- The moving plug in the jet nozzle of a water turbine. It sets the flow and shuts it off.
- Datum: the nozzle's 80 mm sealing edge, with distances counted upstream.
- The passage opens from the edge at 85° to 124 mm diameter at 24 mm, then to 140 mm at 42 mm, and widens further on.
- The 40 mm rod has its shoulder at 113.2 mm when shut and 64 mm further back when open. Ahead of the shoulder are a 31.94 mm pilot, 24 mm long, and an M30 × 2 thread from 28 to 56 mm. A 26 mm ring groove, 7 mm wide, is centred 12 mm along the pilot.
- A fixed hub begins at 187 mm.
- Silty water at 17.7 bar leaves at about 58 m/s. An overloaded drive pushes with 21 kN.
- 40 a year.

The tip must seal on one edge and steer a fast, silty jet. I give it a 55° cone. Inside the 85° passage it touches only the 80 mm edge, where the drive's overload adds 21,000 / (π × 80) = 84 N/mm along the axis.

It is turned from 13% chromium steel, bought hardened and tempered, and then induction-hardened to 50 HRC against silt.

The cone stays straight up to 99 mm diameter, so the seat line lies well clear of the rounding. Behind it a 108 mm bulb tapers, with rounded corners, to a 50 mm neck. Fully open, the neck stops 9.8 mm short of the hub.

The 32 mm bore centres the tip on the rod's pilot and leaves 7 mm of wall under the spanner flats. The thread draws it against the shoulder, with two flats 46 mm apart for a spanner. An M6 set screw enters the rod's ring groove, so it locks the tip at whatever angle the thread comes home.

The model, in FreeCAD:

```python
"""Spear tip. z = 0 is its face on the rod's shoulder, 113.2 mm upstream of the nozzle's sealing edge when shut; z points upstream."""

import math
import FreeCAD as App
import Part
from FreeCAD import Vector

FINE_PITCH = 2
TIP_ANGLE, TIP_D, TIP_L, TIP_NECK_D, TIP_NECK_L = 55, 108, 190, 50, 28
TIP_PILOT_D, TIP_PILOT_L, TIP_THREAD, TIP_THREAD_L, TIP_BORE_L = 32, 24, 30, 56, 66
TIP_GROOVE_D = 26
SPEAR_SCREW_L = 12
TIP_FLATS = (46, -20, 0)
TIP_SLOPE = math.tan(math.radians(TIP_ANGLE / 2))
TIP_SCREW = Vector(0, TIP_GROOVE_D / 2 + SPEAR_SCREW_L, -TIP_PILOT_L / 2)


def turned(*points):
    """A solid turned about z from radius and z; a third number rounds that corner."""
    corners = [Vector(p[0], 0, p[1]) for p in points]
    ends, arcs = [], []
    for i, point in enumerate(points):
        here = corners[i]
        if len(point) == 3:
            radius = point[2]
            a = (corners[i - 1] - here).normalize()
            b = (corners[(i + 1) % len(corners)] - here).normalize()
            half = a.getAngle(b) / 2
            start = here + a * (radius / math.tan(half))
            end = here + b * (radius / math.tan(half))
            middle = here + (a + b).normalize() * (radius / math.sin(half) - radius)
            ends.append((start, end))
            arcs.append(Part.Arc(start, middle, end).toShape())
        else:
            ends.append((here, here))
            arcs.append(None)
    edges = []
    for i, arc in enumerate(arcs):
        if arc:
            edges.append(arc)
        edges.append(Part.LineSegment(ends[i][1], ends[(i + 1) % len(ends)][0]).toShape())
    return Part.Face(Part.Wire(edges)).revolve(Vector(0, 0, 0), Vector(0, 0, 1), 360)


def two_flats(shape, across, start, end):
    for x in (across / 2, -1.5 * across):
        shape = shape.cut(Part.makeBox(across, 2 * across, end - start, Vector(x, -across, start)))
    return shape


def tip_turned():
    """A pilot centres it on the rod, a thread draws it on, a set screw locks it."""
    neck, bulb, core = TIP_NECK_D / 2, TIP_D / 2, (TIP_THREAD - FINE_PITCH) / 2
    tip = turned(
        (0, 0),
        (neck - 3, 0),
        (neck, -3),
        (neck, -TIP_NECK_L, 12),
        (bulb, -2 * TIP_NECK_L, 25),
        (bulb, bulb / TIP_SLOPE - TIP_L, 40),
        (2 * TIP_SLOPE, 2 - TIP_L),
        (0, 2 - TIP_L),
    )
    tip = tip.cut(turned(
        (0, 0),
        (TIP_PILOT_D / 2 + 1, 0),
        (TIP_PILOT_D / 2, -1),
        (TIP_PILOT_D / 2, -TIP_PILOT_L - 2),
        (0, -TIP_PILOT_L - 2),
    ))
    tip = tip.cut(Part.makeCylinder(TIP_THREAD / 2, TIP_THREAD_L + 4, Vector(0, 0, -TIP_THREAD_L - 4)))
    return tip.cut(turned((0, 0), (core, 0), (core, -TIP_BORE_L, 1), (0, -TIP_BORE_L)))


tip = two_flats(tip_turned(), *TIP_FLATS)
tip = tip.cut(Part.makeCylinder(3, SPEAR_SCREW_L + 1, TIP_SCREW - Vector(0, SPEAR_SCREW_L, 0), Vector(0, 1, 0)))

result = tip
Part.show(result)
```
